Design the fixed pin on which a lifting chain's sheave turns at the top of the mast. Both sides of the truck should use the same pin.

Datum is the inner cheek's face toward the truck's middle. The cheeks lie at 0 to 12.7 and 56.9 to 69.6 mm, both reamed to 20 mm. The sheave, 40 mm wide, is centred between them on two bearings of 20 mm bore, 18 wide, flush with its ends. A 5 mm hole crosses the inner cheek's bore at 6.35 mm.

On the left a cable pulley sits on the same axis. Its hub, bored 10 mm, begins 21.2 mm from the datum toward the middle, and its M10 screw reaches 16 mm beyond the hub. The pin must be pulled out toward the middle in service. The sheave carries 11.3 kN. We need 800 a year.

Each bearing loads the pin with 5.65 kN, 17.4 mm from a cheek's middle. That bends it by 98 N m, or 125 MPa at 20 mm, comfortable for C45.

The pin is turned to 19.99 mm and is 90.8 mm long. It fills both cheeks and carries on 21.2 mm as a nose, which ends where the pulley's hub begins. An M10 thread, 17 mm deep in the nose, holds the pulley's screw on the left. On either side it also takes a puller, so one pin serves both.

A 5 mm cross hole, 27.5 mm from the nose's end, meets the one in the inner cheek. A spring pin there keeps the pin from turning or wandering. The thread's core hole stops about 1 mm short of it. Both ends have 1 mm chamfers.

The part in FreeCAD (millimetres):

```python
"""Sheave pin. The thread in its nose takes a puller, and on the left the cable's pulley.

z = 0 is the nose's end, and z points away from the truck's middle; the brief's datum lies at z = 21.2.
"""

import math
import FreeCAD as App
import Part
from FreeCAD import Vector

T13 = 12.7
PITCH = {3: 0.5, 4: 0.7, 5: 0.8, 6: 1, 8: 1.25, 10: 1.5, 12: 1.75}
BORE = 20
SHIM_T, SIDE_PLAY = 1.5, 1.2  # the shims are chosen from 0.5 to 2.5, to suit the welded gap
PIN_D = 5  # spring pins, ISO 8752
CHAIN_X = 252
SHEAVE_W = 40
SHEAVE_GAP = SHEAVE_W + 2 * SHIM_T + SIDE_PLAY
CORD_X = 184
PULLEY_HUB = (26, 24)
SHEAVE_PIN_NOSE, PULLER_THREAD = CHAIN_X - SHEAVE_GAP / 2 - T13 - CORD_X - PULLEY_HUB[1] / 2, 17
RIGHT = Vector(1, 0, 0)


def tan(degrees):
    return math.tan(math.radians(degrees))


def tap_blind(shape, size, depth):
    """Blind thread up from z = 0 with its core hole, three pitches deeper."""
    core, floor = round(size - PITCH[size], 1) / 2, depth + 3 * PITCH[size]
    shape = shape.cut(Part.makeCylinder(size / 2, depth))
    shape = shape.cut(Part.makeCylinder(core, floor))
    return shape.cut(Part.makeCone(core, 0, core / tan(59), Vector(0, 0, floor)))


pin = Part.makeCylinder(BORE / 2 - 0.005, SHEAVE_PIN_NOSE + SHEAVE_GAP + 2 * T13)
pin = pin.makeChamfer(1, [e for e in pin.Edges if isinstance(e.Curve, Part.Circle)])
pin = pin.cut(Part.makeCylinder(PIN_D / 2, BORE, Vector(-BORE / 2, 0, SHEAVE_PIN_NOSE + T13 / 2), RIGHT))
pin = tap_blind(pin, 10, PULLER_THREAD)

result = pin
Part.show(result)
```
